This piece closes one end of a driverless carrier's welded chassis and takes the bumper. Measure from the base plate's upper face and the centre line. The base is 220 wide there, and a shelf's underside lies 64 up. The bumper's two M5 screws sit 50 either side, 30 up. Its 11 mm plug passes inward 75 to the right, seen from outside, 9 up. At the rear end a safety scanner looks out through a band 120 wide, from 37 to 57 up. A 2 mm sheet cover lies flat on the outer face. If the vehicle pushes against a wall, the bumper passes on up to 400 N. Indoors, dry. Both ends should take the same piece, so we need 120 a year.

The plate joins base and shelf, so it should weld to both: S235, laser-cut, 180 wide and 64 high. At 6 mm thick it holds an M5 thread over more than one diameter, so the bumper needs no nuts behind it.

If all 400 N acted at the screws' height, the foot of the plate would bend with 400 x 30 = 12,000 N mm. Over the 165 mm left beside the plug's notch, that is about 12 N/mm².

The scanner's window is a notch 120 wide that runs out through the top edge, as a closed one would leave only a 7 mm strip. It stops 4.5 mm above the screw holes. The plug gets a 15 mm wide notch from the lower edge. The front end doesn't need the window, but one shape serves both.

The threads are tapped after welding, when heat can no longer pull them, and masked for the powder coat. The outer seams are dressed flush for the cover.

The model, in build123d:

```python
"""End plate. Closes the frame between base and shelf and takes the bumper's screws; notched for the bumper's plug and the rear scanner's view.
Its outer seams are dressed flush, as the covers lie on it.
x points out of the chassis, and y to the right as seen from outside; z = 0 is the floor, 36 below the base plate's upper face"""

from build123d import *

LEFT, RIGHT = SIDES = (-1, 1)
X = Vector(1, 0, 0)
CUT = Mode.SUBTRACT
ON_BASE = (Align.CENTER, Align.CENTER, Align.MIN)
BUMPER_SCREW = (50, 66)
BUMPER_LEAD = (75, 45)
LEAD_HOLE = 15
BASE_Z = 30
BASE_T = 6
BASE_TOP = BASE_Z + BASE_T
SHELF_Z = 100
END_HALF, TAIL_WINDOW = 90, (120, 20)
SCANNER_PLANE = 50.5


def brick(x, y, z, mode=Mode.ADD):
    """A block between two limits on each axis."""
    with Locations([tuple(sum(pair) / 2 for pair in (x, y, z))]):
        Box(*(abs(b - a) for a, b in (x, y, z)), mode=mode)


def across(size, middle=0):
    return middle - size / 2, middle + size / 2


def pegs(d, points, way, length, mode=Mode.ADD):
    with Locations([Plane(p, z_dir=way) for p in points]):
        Cylinder(d / 2, length, align=ON_BASE, mode=mode)


def holes(d, points, way, depth):
    pegs(d, points, way, depth, CUT)


def at_x(x, points):
    return [(x, y, z) for y, z in points]


BUMPER_SCREWS = [(side * BUMPER_SCREW[0], BUMPER_SCREW[1]) for side in SIDES]
TAIL_EYE = BASE_Z + SCANNER_PLANE + 2.5

with BuildPart() as plate:
    brick(across(BASE_T), across(2 * END_HALF), (BASE_TOP, SHELF_Z))
    brick(across(BASE_T), across(TAIL_WINDOW[0]), (TAIL_EYE - TAIL_WINDOW[1] / 2, SHELF_Z), CUT)
    brick(across(BASE_T), across(LEAD_HOLE, BUMPER_LEAD[0]), (BASE_TOP, BUMPER_LEAD[1] + LEAD_HOLE / 2), CUT)
    holes(5, at_x(-BASE_T / 2, BUMPER_SCREWS), X, BASE_T)

result = plate.part
```
